- Links a robotic mower's floating cover to a rocking guide, and carries a magnet over a sensor.
- Datum: the guide's rocking centre.
- Top: a rubber socket in the cover snaps over a 10 mm ball at +42 mm.
- Guide: 6.25 mm bore from -15 to +27 mm, with a 3 mm rubber washer on top.
- Below: a spring cup whose underside is at -27 mm, then a ring magnet, 6.2 mm bore and 3 mm thick.
- E-clips for a 6 mm shaft, 0.7 mm thick, hold the washer, the magnet and, on two posts only, the guide's lower end.
- The floor is at -37 mm, and the stem can sink 1 mm.
- Pull: up to 40 N if someone lifts the mower by its cover.
- Outdoors, damp. 32,000 a year.

At 32,000 a year a ball on a straight pin suits cold heading: the 10 mm ball is upset from 6 mm wire in two blows, with no bar cut away to waste. Stainless 304 heads well and stays smooth in the damp, so it keeps sliding in its guide.

Three grooves, 5 mm across and 0.75 mm wide, are rolled in. The upper one, at +30 mm, backs the rubber washer. The middle one lies right under the guide at -15.7 mm. Where its clip is fitted the stem can't slide up through the guide; where it is left out, it can. So one stem serves all four posts. The lowest groove, at -30.7 mm, holds magnet and spring cup.

The stem ends at -32.7 mm, 2 mm past that groove, and stays 3.3 mm off the floor when it sinks. It is 79.7 mm long over the ball.

CAD program (CadQuery, mm):

```python
"""Post stem."""

import cadquery as cq

POST_LENGTH = 42
STEM_D = 6
BALL_D = 10
ROCKER_ENDS, BUFFER_T, SPRING_SEATS, RING_MAGNET, CLIP_T = (-15, 27), 3, (-9, -25), (15, 6.2, 3), 0.7
STEM_GROOVES = (SPRING_SEATS[1] - 2 - RING_MAGNET[2] - CLIP_T, ROCKER_ENDS[0] - CLIP_T, ROCKER_ENDS[1] + BUFFER_T)
STEM_END = STEM_GROOVES[0] - 2

CLIP_GROOVE = 5

stem = (
    cq.Workplane("XY", origin=(0, 0, STEM_END))
    .circle(STEM_D / 2)
    .extrude(POST_LENGTH - STEM_END)
    .union(cq.Workplane("XY", origin=(0, 0, POST_LENGTH)).sphere(BALL_D / 2))
)
for z in STEM_GROOVES:
    stem = stem.cut(
        cq.Workplane("XY", origin=(0, 0, z))
        .circle((STEM_D + 1) / 2)
        .circle(CLIP_GROOVE / 2)
        .extrude(CLIP_T + 0.05)
    )

result = stem
```
